When an end module is slid over the robot's frame, a gap stays at each side. Nominally it is 1.5 mm; after folding, welding and coating it may be anything from 0.5 to 2.5. Fill it, so that the bolts do not bend the module.

Six M8 bolts cross the gap. They are already started and stay in. From the middle of the upper pair they lie at x ±25 and heights 0, -161 and -197. Behind the upper pair is a flat pad, 86 wide and 36 high; behind the others a flat wall from -139 down to -220. You come in from above.

Stay within x ±55. The joint is wet all year. 160 a year, in whatever thickness the gauge asks for.

Six loose washers would be hard to place in a closed gap, so one plate serves all six bolts. It is 86 mm wide and 233 mm high, from 18 mm above the upper bolts to 215 mm below them.

Two slots, open at the bottom, run up to the upper pair. The plate is dropped in from above, straddles both columns of bolts and hangs on the top ones. The slots are 11 mm wide, 1.5 mm of play each side of an M8, and leave a tongue 39 mm wide between the columns.

It is laser-cut from 304 stainless sheet and left bare: it does not rust, and no coat adds to the thickness that was gauged. The nominal plate is 1.5 mm; the same outline is cut from other sheets between 0.5 and 2.5 mm.

The model, in CadQuery:

```python
"""Cheek shim."""

import cadquery as cq

FIT = 1.5
SHIM_SLOT = 11
CHEEK_BOLTS_X = (600, 650)
CHEEK_PITCH = CHEEK_BOLTS_X[1] - CHEEK_BOLTS_X[0]
PACKER_H = 36
TRAY_BOLTS_Z = (238, 274)
CHEEK_BOLT_Z = 435


def either(values):
    return [side * v for side in (-1, 1) for v in values]


width = CHEEK_PITCH + PACKER_H
above = PACKER_H / 2
below = CHEEK_BOLT_Z - TRAY_BOLTS_Z[0] + PACKER_H / 2
bolts = either([CHEEK_PITCH / 2])

slots = (
    cq.Workplane("XY")
    .pushPoints([(x, -below) for x in bolts])
    .slot2D(2 * below + SHIM_SLOT, SHIM_SLOT, 90)
    .extrude(FIT)
)

shim = (
    cq.Workplane("XY")
    .center(0, (above - below) / 2)
    .rect(width, above + below)
    .extrude(FIT)
    .edges("|Z")
    .fillet(3)
    .cut(slots)
)

result = shim
```
